Each folding arm of the drone is a tube with a cable harness inside. Please design one plug that fits both ends of the arm, 4,000 a year.

It has three jobs: keep pesticide mist and water out, protect the wires from the tube's edge, and hold the harness so that the slack for folding stays inside the arm.

The tubes are 35 mm outside; one end has a 32 mm bore and the other 33 mm. At the 33 mm end, a shoulder with a 31 mm opening stands only 2 mm beyond the tube, inside a 35 mm bore. The harness is two 4.5 mm power leads side by side, with two 1.5 mm signal wires in the hollows between them. It is threaded by hand, and sees vibration and 0 to 40 °C.

One soft piece can cover both bores, so this is a cup pressed in EPDM, which stands weather and water.

The cup is 33.2 mm across. It is a light push fit in the 33 mm bore and is squeezed by 0.6 mm a side in the 32 mm one. Its wall is 1.8 mm thick, so it gives in the tighter bore. The inner corner is bevelled by 1 mm to start it.

A 2 mm flange, 35 mm across, covers the tube's cut edge. It fills the gap to the shoulder exactly and doesn't stand out beyond the tube.

The cup's floor lies 12 mm inside the tube. A short spout runs on from it, with a 6.5 mm bore that is 6 mm long. The leads measure 9 mm over the pair, but a band drawn tight round all four wires is only 23.3 mm long. An 8.6 mm bore is 27 mm round, so the rubber would merely go oval: it wouldn't hold the harness, and over 20 mm² would stay open beside the wires. The 6.5 mm bore is 20.4 mm round. The rubber stretches by 14% and grips, and a little soapy water lets the wires be threaded by hand. Small gaps beside the wires remain even so, and the spout keeps out splashes, not pressure.

The model, in FreeCAD:

```python
"""Cable bung. Lines the mouth of an arm, grips the harness and keeps splashes out. z = 0 is the tube's end."""

import FreeCAD as App
import Part
from FreeCAD import Vector

ARM_D = 35
BUNG_D, BUNG_L, BUNG_FLANGE, BUNG_WALL, BUNG_BORE, BUNG_GRIP = 33.2, 14, 2, 1.8, 6.5, 6


def turned(profile):
    """Revolves (radius, z) points about Z."""
    points = [Vector(x, 0, z) for x, z in profile]
    face = Part.Face(Part.makePolygon(points + points[:1]))
    return face.revolve(Vector(0, 0, 0), Vector(0, 0, 1), 360)


r, bore, floor = BUNG_D / 2, BUNG_BORE / 2, BUNG_L - BUNG_WALL
result = turned([(r - BUNG_WALL, -BUNG_FLANGE), (ARM_D / 2, -BUNG_FLANGE), (ARM_D / 2, 0), (r, 0), (r, BUNG_L - 1), (r - 1, BUNG_L), (bore + BUNG_WALL, BUNG_L),
                 (bore + BUNG_WALL, floor + BUNG_GRIP), (bore, floor + BUNG_GRIP), (bore, floor), (r - BUNG_WALL, floor)])
Part.show(result)
```
